Last gear and wheel axle of a small robot's drive, in one piece. Distances are along the axle from the gear case's inner face.

- It is driven by a nylon pinion: module 0.8, 12 teeth, profile shift +0.35, face from 11.5 to 17.5 mm, centre distance 23.2 mm. The reduction is 46:12.
- Plain bushes, moulded in the case's nylon with 30% glass: 8.2 mm bore from 6.8 to 11.8 mm, and 10.2 mm bore from 17.7 to 27 mm. The bores are measured next to the gear, and narrow away from it by 0.6 degrees a side.
- Another gear turns close by, up to 11.5 mm; the case leaves a radius of 19.7 mm round the axle.
- The wheel's hub sits from 27.3 to 34 mm, and its web from 34 to 36 mm. The wheel must come off with a screwdriver, and must not slip.
- Torque 0.1 N m, peak 0.4 N m, at 85 rpm. The wheel carries 9.7 N, centred at 30 mm.
- No grease service in the product's life.
- 100,000 pieces a year.

Gear, shaft and wheel drive in one moulding save two joints that would have to carry 0.4 N m. Acetal runs well against the nylon pinion. In dry bushes the case's glass fibres would scour it, so both journals must be greased once, at assembly, for life.

The 46 teeth take a shift of -0.35, the pinion's opposite, so the centre distance stays standard. At the peak the tooth force is 0.4 N m / 18.4 mm = 22 N. A tooth 1.7 mm high, 1.45 mm thick at its root and 5.5 mm wide then sees about 19 MPa. The gear starts at 12 mm, half a millimetre clear of its neighbour.

Journals of 8 and 10 mm stand on both sides of the teeth. They taper with their bushes, so the play stays about 0.2 mm. The thicker one is next to the wheel, where the load is.

A hexagon of 8 mm across flats drives the hub, with a shear stress of about 4 MPa. A 2.3 mm pilot in its end takes a 2.9 mm tapping screw, which only holds the wheel on.

A 5 mm bore from the inner end and a 3 mm deep ring in the gear's face keep most sections between 1.5 and 3 mm. The hub inside the ring is still 4.1 mm thick, and the journal round the pilot 3.9 mm: they shrink more than the rest, and need a long holding pressure against voids.

The model, in build123d:

```python
"""Axle gear."""

import math
from build123d import *

DRAFT = 0.6
BIG, SMALL = 2.9, 2.2  # thread-forming pan heads
PILOT = {BIG: 2.3, SMALL: 1.7}
GEAR = 46
SHIFT = 0.35
MODULES = (0.5, 0.6, 0.8)
JOURNAL_D = 10


def outline(*corners):
    """A face through corners (x, y) or (x, y, radius)."""
    if sum(a[0] * b[1] - b[0] * a[1] for a, b in zip(corners, corners[1:] + corners[:1])) < 0:
        corners = corners[::-1]
    face = Face(Wire.make_polygon([c[:2] for c in corners]))
    for corner in corners:
        if len(corner) > 2 and corner[2]:
            face = face.fillet_2d(corner[2], [min(face.vertices(), key=lambda v: math.dist((v.X, v.Y), corner[:2]))])
    return face


def disc(d, at=(0, 0)):
    return Face(Wire.make_circle(d / 2, Plane((at[0], at[1], 0))))


def ring(outer, inner, at=(0, 0)):
    return Face(disc(outer, at).outer_wire(), [disc(inner, at).outer_wire()])


def hexagon(flats):
    return outline(*(polar(flats / math.sqrt(3), 60 * k) for k in range(6)))


def teeth(module, count, shift, gap_on_x):
    """Involute spur teeth of 20 degrees, with the backlash of moulded gears."""
    pressure, pitch = math.radians(20), module * count / 2
    base, tip, root = pitch * math.cos(pressure), pitch + module * (0.92 + shift), pitch - module * (1.25 - shift)
    involute = lambda a: math.tan(a) - a
    half = lambda r: (math.pi / 2 + 2 * shift * math.tan(pressure) - 0.07) / count + involute(pressure) - involute(math.acos(min(base / r, 1)))
    low, edges = max(base, root), []
    flank = (low, low + 0.45 * (tip - low), tip)
    for k in range(count):
        at = lambda r, way, step=0: (r * math.cos(a := math.tau * (k + step + 0.5 * gap_on_x) / count + way * half(r)), r * math.sin(a))
        foot = lambda way: [Edge.make_line(at(root, way), at(low, way))] if low > root else []
        rising, falling = (Edge.make_three_point_arc(*(at(r, way) for r in flank)) for way in (-1, 1))
        edges += [*foot(-1), rising, Edge.make_line(at(tip, -1), at(tip, 1)), falling, *foot(1), Edge.make_line(at(root, 1), at(root, -1, 1))]
    return Face(Wire(edges))


def polar(r, azimuth, about=(0, 0)):
    return (about[0] + r * math.sin(math.radians(azimuth)), about[1] - r * math.cos(math.radians(azimuth)))


def prism(sketch, start, end, draft=DRAFT, on=Plane.XY):
    """An extrusion from start to end along the plane's normal; draft narrows it toward the end."""
    base, way = on.offset(start), on.z_dir * (end - start)
    solid = Solid.extrude(base * sketch.face(), way)
    if not draft:
        return solid
    flanks = [f for f in solid.faces() if abs(f.normal_at().dot(on.z_dir)) < 0.5]
    return solid.draft(flanks, Plane(base.origin, z_dir=way), draft)


def pad(sketches, start, end, draft=DRAFT, on=Plane.XY, mode=Mode.ADD):
    add([prism(s, start, end, draft, on) for s in (sketches if isinstance(sketches, list) else [sketches])], mode=mode)


def pocket(sketches, mouth, floor, draft=DRAFT, on=Plane.XY):
    pad(sketches, mouth, floor, draft, on, Mode.SUBTRACT)


GEAR_Z, HEX = (4, 7.5, 12, 17.5), (8, 27.3, 34)  # where the case's three gears begin, and where this last one ends; the axle's hexagon: flats, from, to

low, top = GEAR_Z[2:]
with BuildPart() as gear:
    pad(teeth(MODULES[2], GEAR, -SHIFT, True), low, top, 0)
    pocket(ring(MODULES[2] * (GEAR - 9), 13), top, low + 2.5)
    pad(disc(8), low, 7.2)
    pad(disc(JOURNAL_D), top, HEX[1])
    pad(hexagon(HEX[0]), HEX[1], HEX[2])
    pocket(disc(5), 7.2, HEX[2] - 9.5)
    pocket(disc(PILOT[BIG]), HEX[2], HEX[2] - 9.5)

result = gear.part
```
